Two of these rods keep an air cylinder's tool plate square and carry its side load; that makes 6,000 a year. Measure from the plate's back face toward the body, in mm.

The plate is 7.5 thick, with a 6.0 hole that opens on its far side into a 90° countersink 9 wide. The rod must be fixed there for good, below the plate's face.

With the cylinder home, two plain bronze bushes, bore 8.0 H7, lie at 6.0 to 16.0 and 20.0 to 30.0. The body behind them is bored 9 and ends at 84.5; the rod must not come out there. The plate moves 50 away from the body, and both bushes must still hold the rod.

The load is 6.5 N per rod across the plate's face. Play in the bushes should be 0.04 to 0.065. Grease, paper dust, up to 500 mm/s.

Length comes first. At full stroke the far bush ends 80 mm from the plate, so the rod is 80.5 long. At home it stays 4 mm inside the body.

Running in bronze with dust about asks for a hard, smooth surface. The rod is C45, turned at the ends, ground to 7.94 mm, chromed by about 0.02 on the diameter and polished. That gives the wanted play in the 8 mm bushes.

Strength is no issue: 6.5 × 63.5/49 = 8 MPa where the rod enters the first bush. Stiffness and low play set the size.

At the plate a spigot, 6.02 mm across and turned 7.04 long, is pressed into the 6.0 hole until the shoulder seats. Its end is then staked out to 7.6 mm in the countersink, 0.7 below the face, which leaves the spigot 6.8 long. This takes no screw and no room on the tool side. The far end has a tapered lead-in, 0.5 mm deep, to enter the bushes.

CAD program (CadQuery, mm):

```python
"""Guide rod. The shoulder is z = 0. Before staking, the head's metal stands on the spigot's end."""

from math import radians, tan
import cadquery as cq

EDGE = 0.2
LEAD_ANGLE = 30  # of the lead-in cone, from the rod's axis
PLATE_T = 7.5
PLATE_GAP = 5.5  # to the body, when home
STAKE_MOUTH_D = 9
GUIDE_D, GUIDE_PLAY = 8, 0.06  # the chrome takes 0.02 of the play; the press's mandrel sizes the bushes to H7
GUIDE_END_X = 75
GUIDE_SPIGOT_D, GUIDE_PRESS = 6, 0.02
GUIDE_SINK = 0.7  # the staked end lies below the plate's face
GUIDE_STAKE_STOCK = 0.24
GUIDE_END_CHAMFER = 0.5
CENTRE_D, CENTRE_ANGLE = 1.8, 90
GUIDE_L = PLATE_GAP + GUIDE_END_X
GUIDE_SPIGOT_L = PLATE_T - GUIDE_SINK


def lead(depth):
    """The length of a lead-in cone of that radial depth."""
    return depth / tan(radians(LEAD_ANGLE))


def half_section(*corners):
    """Half the section of a round piece, as (radius, z)."""
    return cq.Workplane("XZ").polyline(corners).close()


staked = True

r, spigot, head = (GUIDE_D - GUIDE_PLAY) / 2, (GUIDE_SPIGOT_D + GUIDE_PRESS) / 2, STAKE_MOUTH_D / 2 - GUIDE_SINK
end = GUIDE_SPIGOT_L if staked else GUIDE_SPIGOT_L + GUIDE_STAKE_STOCK
tip = [(head, -end), (spigot, -end + head - spigot)] if staked else [(spigot - EDGE, -end), (spigot, -end + EDGE)]
rod = half_section((0, -end), *tip, (spigot, 0), (r, 0), (r, GUIDE_L - lead(GUIDE_END_CHAMFER)),
                   (r - GUIDE_END_CHAMFER, GUIDE_L), (0, GUIDE_L)).revolve(360, (0, 0, 0), (0, 1, 0))
centre_depth = CENTRE_D / 2 / tan(radians(CENTRE_ANGLE / 2))
centre = half_section((0, -end), (CENTRE_D / 2, -end), (0, centre_depth - end)).revolve(360, (0, 0, 0), (0, 1, 0))

result = rod.cut(centre)
```
